- Job: disposable nozzle that carries 0.1 to 10 µl of liquid under a hand pipette's air cushion. The user must see the sample.
- Datum: the mouth face, height 0.
- Pipette cone: 3.1 mm at its end, widening 0.07 mm per mm; the end seats at height 5 mm. Seal at 40 N or less.
- Ejector: pushes on the mouth face outside 4 mm diameter, 45 N at most, even after a 70 N mounting push.
- Rack: carries that push at a 4.0 mm hole, 9 mm pitch. At most 30 mm may hang below the deck.
- Reach: 21 mm into a tube with a 5 mm mouth; 11 mm into a well 3.3 mm wide.
- A 10 µl sample stays 15 mm from the cone.
- Steam at 121 °C, ethanol, dilute bleach.
- 100 million a year, at 0.3 cent and 0.15 g each at most.

At 0.3 cent there is no room for a separate seal, so the tip is one injection moulding in natural medical polypropylene, which is clear enough and bears the steam.

A full taper fit would grip too hard. Only a ring 0.04 mm high, at 3.3 mm, grips the cone, which seats at about 29 N. A ledge at 5.2 mm takes the rest of a 70 N push; without it the tip would wedge and need 53 N to eject.

The collar stays 4.7 mm across so that it can stretch. Six ribs widen its shoulder to 4.9 mm², which puts 14 MPa on the rack. The 6 mm flange takes the ejector.

Below the shoulder, 3.85 mm passes the hole and 26.7 mm reaches the vessels. The stem's 0.4 mm wall leaves a bore in which 10 µl stands 9 mm high, 17.7 mm from the ledge.

Outside diameters only fall toward the point, so one cavity draws off lengthwise. The ring is a slight undercut that strips off the core.

The part in build123d (millimetres):

```python
"""Tip."""

from math import radians, tan
from build123d import *

LENGTH = 32
FLANGE_D, FLANGE_H, FLANGE_EDGE_R = 6, 0.9, 0.2
COLLAR_D, COLLAR_END_D, SHOULDER_Z = 4.7, 4.6, 5.3
RACK_HOLE_D, RACK_PLAY = 4, 0.15  # the rack's hole, and the cone's play in it
CONE_D = RACK_HOLE_D - RACK_PLAY
CONE_END_D, CONE_END_Z = 3.2, 12.2
STEM_D, STEM_Z = 2.6, 13
BEVEL_D, BEVEL_Z, POINT_D = 1.9, 30.4, 1
STEP_BLEND_R, BEVEL_BLEND_R = 0.8, 6
DRAFT = 0.7
RIB_COUNT = 6
RIB_W, RIB_SPAN, RIB_EDGE_R = 0.5, 5.4, 0.15
SOCKET_D, SOCKET_TAPER = 3.4, 0.07
LEAD_IN_D, LEAD_IN_DEPTH = 4, 0.5
SEAT_DEPTH = 5
RING_Z = 3.3
RING_W, RING_H = 0.8, 0.04
STOP_DEPTH, STOP_BORE_D = SEAT_DEPTH + 0.2, 2.6
WALL, ORIFICE_D = 0.4, 0.4


def taper_r(z):
    return (SOCKET_D - SOCKET_TAPER * z) / 2


def socket_r(z):
    return taper_r(z) + RING_H


def make_body():
    """The outside form: flange, ribbed collar, two cones and the bevelled point."""
    with BuildPart() as body:
        with BuildSketch(Plane.XZ) as outline:
            Polygon(
                (0, 0),
                (FLANGE_D / 2, 0),
                (FLANGE_D / 2 - FLANGE_H * tan(radians(DRAFT)), FLANGE_H),
                (COLLAR_D / 2, FLANGE_H),
                (COLLAR_END_D / 2, SHOULDER_Z),
                (CONE_D / 2, SHOULDER_Z),
                (CONE_END_D / 2, CONE_END_Z),
                (STEM_D / 2, STEM_Z),
                (BEVEL_D / 2, BEVEL_Z),
                (POINT_D / 2, LENGTH),
                (0, LENGTH),
                align=None,
            )
            fillet(outline.vertices().sort_by_distance((FLANGE_D / 2, FLANGE_H))[0], FLANGE_EDGE_R)
            fillet(outline.vertices().filter_by_position(Axis.Y, CONE_END_Z, STEM_Z), STEP_BLEND_R)
            fillet(outline.vertices().sort_by_distance((BEVEL_D / 2, BEVEL_Z))[0], BEVEL_BLEND_R)
        revolve(axis=Axis.Z)

        # Each bar across the collar gives two opposite ribs
        with BuildPart(mode=Mode.PRIVATE) as bar:
            with BuildSketch(Plane.XY.offset(FLANGE_H)):
                RectangleRounded(RIB_SPAN, RIB_W, RIB_EDGE_R)
            extrude(amount=SHOULDER_Z - FLANGE_H, taper=DRAFT)
        with PolarLocations(0, RIB_COUNT // 2, angular_range=180):
            add(bar.part)
    return body.part


def make_bore():
    """The passage from the mouth to the orifice."""
    with BuildPart() as bore:
        with BuildSketch(Plane.XZ) as outline:
            ring_from, ring_to = RING_Z - RING_W / 2, RING_Z + RING_W / 2
            with BuildLine():
                mouth = Polyline(
                    (0, LENGTH),
                    (0, 0),
                    (LEAD_IN_D / 2, 0),
                    (socket_r(LEAD_IN_DEPTH), LEAD_IN_DEPTH),
                    (socket_r(ring_from), ring_from),
                )
                ring = ThreePointArc(mouth @ 1, (taper_r(RING_Z), RING_Z), (socket_r(ring_to), ring_to))
                Polyline(
                    ring @ 1,
                    (socket_r(STOP_DEPTH), STOP_DEPTH),
                    (STOP_BORE_D / 2, STOP_DEPTH),
                    (CONE_END_D / 2 - WALL, CONE_END_Z),
                    (STEM_D / 2 - WALL, STEM_Z),
                    (BEVEL_D / 2 - WALL, BEVEL_Z),
                    (ORIFICE_D / 2, LENGTH),
                    mouth @ 0,
                )
            make_face()
            fillet(outline.vertices().filter_by_position(Axis.Y, CONE_END_Z, STEM_Z), STEP_BLEND_R)
            fillet(outline.vertices().sort_by_distance((BEVEL_D / 2, BEVEL_Z))[0], BEVEL_BLEND_R)
        revolve(axis=Axis.Z)
    return bore.part


with BuildPart() as tip:
    add(make_body())
    add(make_bore(), mode=Mode.SUBTRACT)

result = tip.part
```
